Each side of a rail-mounted welding gantry rolls on a truck, and this part is the truck's backbone between two welded wheel housings, 140 mm wide and 140 mm high, whose inner ends lie 555 mm either side of mid-length; the axles are at 720 mm. On one of the two trucks, consoles for wire drums are welded to one side and load it with 6 kN, centred 270 mm from mid-length and 550 mm out from the centre line. On the other truck, two rubber grip plugs for 25 mm holes sit in the top, 375 mm from mid-length and 28 mm either side of the centre line; twelve are needed a year, for a gritty workshop.

The offset load twists this part as much as it bends it, so a closed section is the natural choice. I take 140 × 140 × 6 box tube in S235, flush with the housings on all four sides, so that plates and consoles weld on without packing.

Bending is 6 kN × 990 × 450 / 1,440 = 1.9 kNm. With a section modulus near 130 cm³ that is 14 MPa. Twist is 6 kN × 0.55 m = 3.3 kNm, and 3.3 kNm / (2 × 134² × 6) gives 15 MPa of shear. Both are low, which suits a welded frame that must stay straight.

The tube is sawn square to 1,110 mm, so the housings butt against plain ends. Only the top wall is drilled, with two 25 mm holes for the plugs; the bottom wall stays whole. Both trucks get the same tube, so the one with the drums has these holes too. Left open, they would let grit and water fall in and lie on the whole bottom wall, so I shut them with two of the same 25 mm grip plugs. The tube is painted after welding, and the plugs of both trucks go in once the paint is dry.

The part in OpenSCAD (millimetres):

```openscad
// Truck tube.

$fn = 96;

TRUCK = [140, 140, 6]; // width, height, wall
TRUCK_TUBE = 1110;
PLUG_D = 25;
TRUCK_PLUGS = [[-375, -28], [-375, 28]]; // shut with grip plugs on both trucks

module rounded_rectangle(width, height, r) {
    offset(r = r)
        square([width - 2 * r, height - 2 * r], center = true);
}

// EN 10219 box tube with corners of two walls.
module hollow_section(section) {
    width = section[0];
    height = section[1];
    wall = section[2];
    difference() {
        rounded_rectangle(width, height, 2 * wall);
        rounded_rectangle(width - 2 * wall, height - 2 * wall, wall);
    }
}

// A tube centred on x.
module sawn_tube(section, length) {
    rotate([90, 0, 90])
        linear_extrude(height = length, center = true)
            hollow_section(section);
}

difference() {
    sawn_tube(TRUCK, TRUCK_TUBE);
    for (p = TRUCK_PLUGS)
        translate([p[0], p[1], 0])
            cylinder(d = PLUG_D, h = TRUCK[1]);
}
```
